A toy's battery bay, 26 mm wide with its floor at z = 13.9, is closed at the tail by this door, which swings up 90° by hand each time the cell is changed (x = 0 is the bay's middle, y points aft). It turns in two forks with 2.4 mm wide slots, from x = ±13 to ±14.4 with walls beyond them at ±15.6, on an axis at y = 34, z = 24.2, and is held shut by a sprung barb, 14 mm wide, whose tip is at z = 13.85 and whose holding face is at y = 34.75. The floor ends at y = 33.3, and the barb's tongue runs on under the door with its top at z = 12.8. The cell presses on it at y = 33.3 with 3 N, its two 1.4 mm wires leave around x = -10.4, z = 16.4, and a fixed socket holder, 9 mm wide with its underside at z = 21.7, reaches aft over the bay to y = 37.4, its lower rear edge bevelled from y = 36.2 up to z = 22.3; we need 100,000 a year.

The door is a flat flap with its hinge pins moulded on, in ABS. The mould parts through the pins, so they need no side core. They are 2.2 mm across and 30 mm over their ends, so they pass right through the forks and clear the walls beyond by 0.6 mm.

The plate is 1.4 mm thick and fits between the cell and the barb with 0.05 mm to spare. Its lower edge is at z = 13.05, so the barb overlaps it by 0.8 mm.

The socket holder sits right at the hinge. I cut a notch 9.7 mm wide that reaches 4.6 mm below the axis. Its corners are rounded, so beside the holder it reaches only 4.0 mm when the door sits 0.25 mm to one side. The holder's bevelled rear corner is at most 3.9 mm from the axis, so the door still swings past it. One lower corner is cut away for the cell's wires.

Beside the notch 15.8 mm of plate is left. The cell's 3 N, taken at mid span over 10.4 mm, bends it with 7.8 N mm, or about 1.5 MPa. A rib across the outside gives a fingernail something to lift.

The part in OpenSCAD (millimetres):

```openscad
// Battery door. A flap on two pins, with a nail rib. It straddles the socket's cradle, and one corner is cut for the cell's lead.

$fn = 96;

WALL = 1.2;
PLAY = 0.1;
FLOOR = 1.1;
SEAM_Z = 23;
TAIL_Y = 37.5;
BAY_X = 13;
BAY_Z = 12.8;
HINGE_Y = 34;
HINGE_PIN_D = 2.2;
HINGE_PIN_L = 2.2;
DOOR_T = 1.4;
DOOR_GAP = 0.25;
DOOR_NOTCH = 4.6;
HINGE_Z = SEAM_Z + HINGE_PIN_D / 2 + PLAY;
LEAD_NOTCH = [-8.6, 17.6];
POWER_PLUG = [6.4, 3.4];

BAY_FLOOR = BAY_Z + FLOOR;
DOOR_IN = HINGE_Y - DOOR_T / 2;
DOOR_OUT = HINGE_Y + DOOR_T / 2;
CRADLE_X = POWER_PLUG[0] / 2 + PLAY + WALL;

module block(x0, x1, y0, y1, z0, z1) {
    translate([x0, y0, z0])
        cube([x1 - x0, y1 - y0, z1 - z0]);
}

// A centred rectangle with round corners.
module rounded_rect(size, r) {
    offset(r = r)
        square([size[0] - 2 * r, size[1] - 2 * r], center = true);
}

// A rod along x with chamfered ends.
module pin(d, l, c) {
    rotate([0, 90, 0])
        hull() {
            cylinder(d = d, h = l - 2 * c, center = true);
            cylinder(d = d - 2 * c, h = l, center = true);
        }
}

module door() {
    difference() {
        union() {
            block(DOOR_GAP - BAY_X, BAY_X - DOOR_GAP, DOOR_IN, DOOR_OUT, BAY_Z + DOOR_GAP, HINGE_Z);
            translate([0, HINGE_Y, HINGE_Z])
                pin(HINGE_PIN_D, 2 * (BAY_X + HINGE_PIN_L - 2 * PLAY), 0.3);
        }
        rotate([90, 0, 0])
            linear_extrude(2 * TAIL_Y, center = true) {
                translate([0, HINGE_Z])
                    rounded_rect([2 * (CRADLE_X + DOOR_GAP + PLAY), 2 * DOOR_NOTCH], 1);
                translate(LEAD_NOTCH - [5, 5])
                    rounded_rect([10, 10], 1);
            }
    }
    // The nail rib, rooted in the flap.
    block(-6, 6, HINGE_Y, DOOR_OUT + 1.4, BAY_FLOOR + 2.8, BAY_FLOOR + 4);
}

door();
```
